- End cushion for the bending axis of a robot wrist; one at each end of an arc groove.
- Groove: 9 wide, 9 deep, round-ended, at radius 28 from the axis. A hardened 8 mm pin runs in it and reaches 8 deep.
- First touch: when the pin's centre is 5.5 from the centre of the groove's round end.
- The links would collide 7° later, which is 3.4 mm at the pin.
- The drive can push with 30 N m, or 1.07 kN at the pin, and may arrive at 360°/s.
- Light overruns must leave it usable.
- 600 a year.

The pad has to stop the pin within 3.4 mm and spring back, so it is cut from polyurethane sheet of 90 Shore A. The drive's peak push gives 1,070 / (8 × 7) = 19 MPa on the contact. That is high for a free block, but here the groove supports the rubber at the back and on both sides. The stroke at full speed still has to be tested.

The heel is round and 8.6 wide, so it fills the groove's end with 0.2 to spare on each side for glue and swelling. At 8 thick it lies 1 mm below the groove's top and can't rub on the neighbouring link.

Along the middle the pad is 6 long, which puts the first touch where it is asked. The front is hollowed to a radius of 6.3, wider than the pin's 4. Contact begins in the middle and spreads as the rubber gives, so the force builds up gradually.

The model, in FreeCAD:

```python
"""Wrist stop pad. Fills the round end of the stop groove, and is hollowed toward the pin"""

import math
import FreeCAD as App
import Part
from FreeCAD import Vector

PIN_DIAMETER = 8
PAD_LENGTH = 6
PAD_THICKNESS = 8
STOP_PLAY = 1

width = PIN_DIAMETER + STOP_PLAY
left = -width / 2
end_radius = (width - 0.4) / 2
end_x = left + end_radius

hollow_radius = 0.7 * width
hollow_x = PAD_LENGTH - width / 2
corner_x = hollow_x + hollow_radius - math.sqrt(hollow_radius**2 - end_radius**2)

end_top = Vector(end_x, end_radius, 0)
end_bottom = Vector(end_x, -end_radius, 0)
corner_bottom = Vector(corner_x, -end_radius, 0)
corner_top = Vector(corner_x, end_radius, 0)

profile = Part.Wire([
    Part.Arc(end_top, Vector(left, 0, 0), end_bottom).toShape(),
    Part.LineSegment(end_bottom, corner_bottom).toShape(),
    Part.Arc(corner_bottom, Vector(hollow_x, 0, 0), corner_top).toShape(),
    Part.LineSegment(corner_top, end_top).toShape(),
])
pad = Part.Face(profile).extrude(Vector(0, 0, PAD_THICKNESS))

result = pad
Part.show(result)
```
